Caretakers change a robot's roller brush by taking off one end of its housing, by hand. Design that end plate; 4,000 are needed a year. All positions are from the roller's axis, which runs 24 mm above the floor. The plate carries a sealed bearing, 28 mm across and 8 wide, under up to 30 N at 800 rpm. The aluminium housing's end face, which the plate closes, reaches from 73 forward to its rear wall, 31.5 back; its top is 73 up from the front to 23 forward, then steps down to 30 up at the rear wall. It has a plain 4 mm hole 27 back and 25.5 up, and M4 threads 28 and 68 forward, both 68.5 up. A litter tray slides through the plate, from 26 to 70 forward and from 3 to 60 up. A rubber plug sits in a 6 mm bore, 18 forward and 41 up, recessed 3.2 mm, and must not creep out. A tyre turns 34 behind the axis. The plate works in water, detergent and grit.

The bearing needs an exact seat in a part that is always wet. Glass-filled PBT takes up little water, so the seat keeps its size. The plate is moulded 3.5 mm thick, and the seat is then bored to 28.02 mm, closer than moulding alone would hold it. The bearing is bonded in from the inner side. A boss 10 mm deep surrounds it and leaves a 2 mm lip outside.

To come off by hand, the plate hangs on a 3.8 mm peg in the plain hole and is held by two thumb screws through 4.5 mm holes. A second peg, 5.8 mm across and 3 mm long, enters the water bore: it locates the plate and backs the rubber plug.

The tray's window leaves 0.3 to 0.4 mm round it. The rear edge ends 31.5 mm behind the axis, 2.5 mm short of the tyre, and the foot stays 3 mm above the floor.

The part in FreeCAD (millimetres):

```python
"""Main idler plate. The roller's axis runs along x at y = -70, z = 24; z = 0 is the floor, and forward is -y. The plate's inner face is at x = 167."""

import math
import FreeCAD as App
import Part
from FreeCAD import Vector

X = Vector(1, 0, 0)
DRAFT = 1
CLEAR = {3: 3.4, 4: 4.5, 5: 5.5, 6: 6.6}
PEG_D = 4
ROLLER_D = 48
ROLLER_Y = -70
ROLLER_L = 330
ROLLER_Z = ROLLER_D / 2
HOOD_Z = 54
TRAY_ROOF = 87
HOOD_HALF = ROLLER_L / 2 + 2
HOOD_Y = (-143, -93, -38.5)  # nose, step, between the rollers
HOOD_SCREWS = [(-43, 49.5), (-138, 92.5), (-98, 92.5)]  # an idler plate has a peg at the first and thumb screws at the others
GALLERY = (-88, 65)
GALLERY_SEAT = 6
PLATE_T, PLATE_FOOT, BEARING, BEARING_SEAT = 3.5, 3, (12, 28, 8), 28.02  # stainless 6001-2RS, bonded into a bored seat
TRAY_Y = (-140, -96)
TRAY_Z = (27, 84)


def post(place, way, d, length, draft=0):
    """A round post, d across where it starts, that widens by the draft as it runs along way."""
    if draft:
        return Part.makeCone(d / 2, d / 2 + length * math.tan(math.radians(draft)), length, place, way)
    return Part.makeCylinder(d / 2, length, place, way)


def outline(x, corners, radius, inset=0):
    """A wire at x round a convex, anticlockwise polygon of (y, z) corners, rounded and then moved in by inset."""
    points = [Vector(x, *c) for c in corners]
    arcs = []
    for i, corner in enumerate(points):
        before = (corner - points[i - 1]).normalize().cross(X)
        after = (points[(i + 1) % len(points)] - corner).normalize().cross(X)
        centre = corner - (before + after) * (radius / (1 + before.dot(after)))
        middle = (before + after).normalize()
        arcs.append([centre + n * (radius - inset) for n in (before, middle, after)])
    edges = []
    for i, arc in enumerate(arcs):
        edges.append(Part.Arc(*arc).toShape())
        edges.append(Part.LineSegment(arc[2], arcs[(i + 1) % len(arcs)][0]).toShape())
    return Part.Wire(edges)


def tapered(x, corners, radius, length, taper):
    """A rounded polygon run along +x, narrowing by the taper."""
    inset = length * math.tan(math.radians(taper))
    return Part.makeLoft([outline(x, corners, radius), outline(x + length, corners, radius, inset)], True, True)


def grown(span, by):
    return min(span) - by, max(span) + by


(nose, step, mid), y, x = HOOD_Y, ROLLER_Y, HOOD_HALF
top, brow = HOOD_Z + 3, TRAY_ROOF + 11
edge = [(nose - 2, 18), (step - 14, PLATE_FOOT), (mid, PLATE_FOOT), (mid, top), (step + 2, brow), (nose - 2, brow)]
axle = Vector(x, y, ROLLER_Z)

plate = tapered(x, edge, 3, PLATE_T, DRAFT)
plate = plate.multiFuse([
    post(axle, X, BEARING[1] + 7, BEARING[2] + 2, -1.5),
    post(Vector(x, *HOOD_SCREWS[0]), -X, PEG_D - 0.2, 5, -0.6),
    post(Vector(x, *GALLERY), -X, GALLERY_SEAT - 0.2, 3, -DRAFT),  # locates the plate and backs the gallery's plug
]).removeSplitter()

cuts = [
    post(axle, X, BEARING_SEAT, BEARING[2]),
    post(axle, X, BEARING[1] - 5, 12),
]
cuts += [post(Vector(x, *q), X, CLEAR[4], PLATE_T) for q in HOOD_SCREWS[1:]]

u, v = grown(TRAY_Y, 0.4), (TRAY_Z[0] - 0.3, TRAY_Z[1] + 0.4)
window = [(u[0], v[0]), (u[1], v[0]), (u[1], v[1]), (u[0], v[1])]
cuts.append(tapered(x, window, 0.4, PLATE_T, -DRAFT))
cuts.append(post(Vector(x - 3, *GALLERY), X, 2.4, 3, -DRAFT))

for tool in cuts:
    plate = plate.cut(tool)

result = plate.removeSplitter()
Part.show(result)
```
